Two of these, face to face, squeeze a KF10 or KF16 vacuum joint shut by hand. From the joint's centre, with X across the clamp and Z the closing direction, they wrap flanges 30 mm across with 3 mm rims, 15° backs and necks up to 20 mm. The sealing faces stand 5 mm apart at first and 3.9 mm when closed. A link 2.28 mm thick and 9.6 mm wide turns on a 4 mm pin at X −22.5, Z 6.2. An M5 eye bolt, eye 5.8 mm wide and 10 mm across, swings on a 4 mm pin at X 27.5, Z 6.2 in one half; its washer bears on the other at Z 11.5. The bolt pulls with up to 1,500 N and the link with 1,830 N. This fitting needs 4,000 a year, and the maker's whole small-flange range uses the same clamp.

Numbers across the range pay for a die, and one shape for both halves means one die. The half is cast in A380, 45 mm across its round body, 61 mm over hinge and fork and 16 mm wide, with its sides drafted 1.5° both ways from the plane of the pins. Only the 4 mm pin holes are drilled.

The closed rims measure 9.9 mm. The groove is 9.8 mm at 30 mm diameter, so its 15° flanks bite before the forks meet. It opens to 11.9 mm at the 22 mm bore and so takes in the joint while it is still 11 mm wide. The flanks bear over the middle 70° and are relieved by 0.3 mm toward the ends, which spares the thin walls beside the slots.

The forks touch at the parting and stop the wedge. The hinge side stands back 0.6 mm. Slots of 2.8 and 6.2 mm leave the link and the bolt's eye free to swing.

The part in FreeCAD (millimetres):

```python
"""Clamp half."""

import FreeCAD as App
import Part
from FreeCAD import Vector
from math import acos, atan2, cos, hypot, radians, sin, sqrt, tan

kf10_d = 30
back_angle = 15
back_slope = tan(radians(back_angle))
clamp_d, clamp_bore, clamp_wide = 45, 22, 16
hinge_gap = 1.2
groove_wide = 9.8  # at the flanges' rim, as cast
groove_d, groove_round = 34, 2.5
lead_in = 25  # degrees at each end over which the groove runs out straight
flank_lead, flank_relief = 55, 0.3  # the flanks fall away sooner, to spare the thin walls at both slots
hinge_x, bolt_x, pin_z = -22.5, 27.5, 6.2
lobe_r = pin_z - hinge_gap / 2
fork_x, fork_top = 33, 11.5
lobe_blend, fork_blend, tip_round, cast_round, draft = 20, 3, 1.2, 0.8, 1.5
link_slot, link_slot_x = 2.8, -17
fork_slot, fork_slot_x = 6.2, 20
pin_d = 4


def arc(centre, start, end):
    """The shorter arc about centre from start to end."""
    middle = (start - centre) + (end - centre)
    middle.normalize()
    return Part.Arc(start, centre + middle * (start - centre).Length, end).toShape()


def rounded_path(corners):
    """Edges along a path of (point, radius) corners; a radius of 0 leaves the corner sharp."""
    edges, start = [], corners[0][0]
    for (before, _), (corner, radius), (after, _) in zip(corners, corners[1:], corners[2:]):
        if radius:
            back, ahead = before - corner, after - corner
            back.normalize()
            ahead.normalize()
            half_angle = back.getAngle(ahead) / 2
            inward = back + ahead
            inward.normalize()
            setback = radius / tan(half_angle)
            arc_start, arc_end = corner + back * setback, corner + ahead * setback
            edges.append(Part.LineSegment(start, arc_start).toShape())
            edges.append(arc(corner + inward * (radius / sin(half_angle)), arc_start, arc_end))
            start = arc_end
        else:
            edges.append(Part.LineSegment(start, corner).toShape())
            start = corner
    edges.append(Part.LineSegment(start, corners[-1][0]).toShape())
    return edges


def clamp_sides():
    """The room between the clamp's side faces, drafted both ways from the parting through the pins."""
    wide, narrow = clamp_wide / 2, clamp_wide / 2 - clamp_d / 2 * tan(radians(draft))
    section = [(Vector(-clamp_d, y, pin_z + z), radius) for y, z, radius in (
        (narrow, -clamp_d / 2, 0), (wide, 0, lobe_r), (narrow, clamp_d / 2, 0),
        (-narrow, clamp_d / 2, 0), (-wide, 0, lobe_r), (-narrow, -clamp_d / 2, 0),
        (narrow, -clamp_d / 2, 0))]
    return Part.Face(Part.Wire(rounded_path(section))).extrude(Vector(2 * clamp_d, 0, 0))


def wedge_groove(wide, lead):
    """Bore and wedge groove of the upper half, about Y, with a lead-in at each end."""
    root, mouth = (wide / 2 + (kf10_d - d) / 2 * back_slope for d in (groove_d, clamp_bore))
    corners = [(Vector(x, y, 0), radius) for x, y, radius in (
        (0, -2 * clamp_wide, 0), (clamp_bore / 2, -2 * clamp_wide, 0), (clamp_bore / 2, -mouth, 0),
        (groove_d / 2, -root, groove_round), (groove_d / 2, root, groove_round),
        (clamp_bore / 2, mouth, 0), (clamp_bore / 2, 2 * clamp_wide, 0), (0, 2 * clamp_wide, 0),
        (0, -2 * clamp_wide, 0))]
    section = Part.Face(Part.Wire(rounded_path(corners))).rotated(Vector(0, 0, 0), Vector(0, 1, 0), -lead)
    bend = section.revolve(Vector(0, 0, 0), Vector(0, -1, 0), 180 - 2 * lead)
    run_out = section.extrude(App.Rotation(Vector(0, 1, 0), -lead).multVec(Vector(0, 0, -clamp_bore)))
    return bend.multiFuse([run_out, run_out.mirror(Vector(0, 0, 0), Vector(1, 0, 0))]).removeSplitter()


def clamp_groove():
    """The groove, with its flanks relieved toward both ends."""
    return wedge_groove(groove_wide, flank_lead).common(wedge_groove(groove_wide + 2 * flank_relief, lead_in))


def clamp_outline():
    """The upper half seen along Y, with its corners rounded."""
    tip = fork_x - lobe_r * tan(radians(2 * draft))
    clamp_r = clamp_d / 2
    centre, lobe = Vector(0, 0, 0), Vector(hinge_x, 0, pin_z)

    # Centres of the blends that touch the clamp's round back
    fork_c = Vector(sqrt((clamp_r + fork_blend) ** 2 - (fork_top + fork_blend) ** 2), 0, fork_top + fork_blend)
    reach, lobe_reach = clamp_r + lobe_blend, hypot(hinge_x, pin_z)
    angle = atan2(pin_z, hinge_x) - acos(
        (lobe_reach ** 2 + reach ** 2 - (lobe_r + lobe_blend) ** 2) / (2 * lobe_reach * reach))
    lobe_c = Vector(reach * cos(angle), 0, reach * sin(angle))

    foot = Vector(hinge_x, 0, hinge_gap / 2)
    fork_end = Vector(fork_c.x, 0, fork_top)
    back_start = fork_c * (clamp_r / (clamp_r + fork_blend))
    back_end = lobe_c * (clamp_r / reach)
    lobe_start = lobe + (lobe_c - lobe) * (lobe_r / (lobe_r + lobe_blend))

    edges = rounded_path([
        (foot, 0),
        (Vector(0, 0, hinge_gap / 2), 0),
        (Vector(clamp_bore / 4, 0, 0), 0),
        (Vector(tip, 0, 0), tip_round),
        (Vector(fork_x, 0, pin_z), lobe_r),
        (Vector(tip, 0, fork_top), tip_round),
        (fork_end, 0)])
    edges += [arc(fork_c, fork_end, back_start),
              arc(centre, back_start, back_end),
              arc(lobe_c, back_end, lobe_start),
              arc(lobe, lobe_start, foot)]
    return Part.Face(Part.Wire(edges))


def drafted_slot(x, wide, way):
    """A slot from x outward, widening from the parting up (way 1) or down (way -1)."""
    far = x + clamp_d if x > 0 else x - clamp_d
    outward = 1 if x > 0 else -1
    wires = []
    for height in (0, fork_top):
        grow = height * tan(radians(draft))
        near, side, z = x - outward * grow, wide / 2 + grow, pin_z + way * height
        wires.append(Part.Wire(rounded_path([
            (Vector(far, -side, z), 0),
            (Vector(near, -side, z), cast_round + grow),
            (Vector(near, side, z), cast_round + grow),
            (Vector(far, side, z), 0),
            (Vector(far, -side, z), 0)])))
    return Part.makeLoft(wires, True, True)


def clamp_casting():
    """The upper half as cast: hinge lobes toward -X, fork toward +X."""
    sides, groove = clamp_sides(), clamp_groove()
    outline = clamp_outline().translated(Vector(0, -clamp_wide, 0))
    half = outline.extrude(Vector(0, 2 * clamp_wide, 0)).common(sides)
    half = half.makeFillet(cast_round, [e for e in half.Edges
                                        if abs(e.CenterOfMass.y) > 1 and e.Length < clamp_d])
    half = half.cut(groove)
    # Below the parting the link's slot opens into the groove
    for x, wide, way in ((fork_slot_x, fork_slot, 1), (fork_slot_x, fork_slot, -1),
                         (link_slot_x, link_slot, 1), (-clamp_bore / 2, link_slot, -1)):
        half = half.cut(drafted_slot(x, wide, way))
    return half


half = clamp_casting()
for x in (hinge_x, bolt_x):
    half = half.cut(Part.makeCylinder(pin_d / 2, 2 * clamp_wide, Vector(x, -clamp_wide, pin_z), Vector(0, 1, 0)))

result = half
Part.show(result)
```
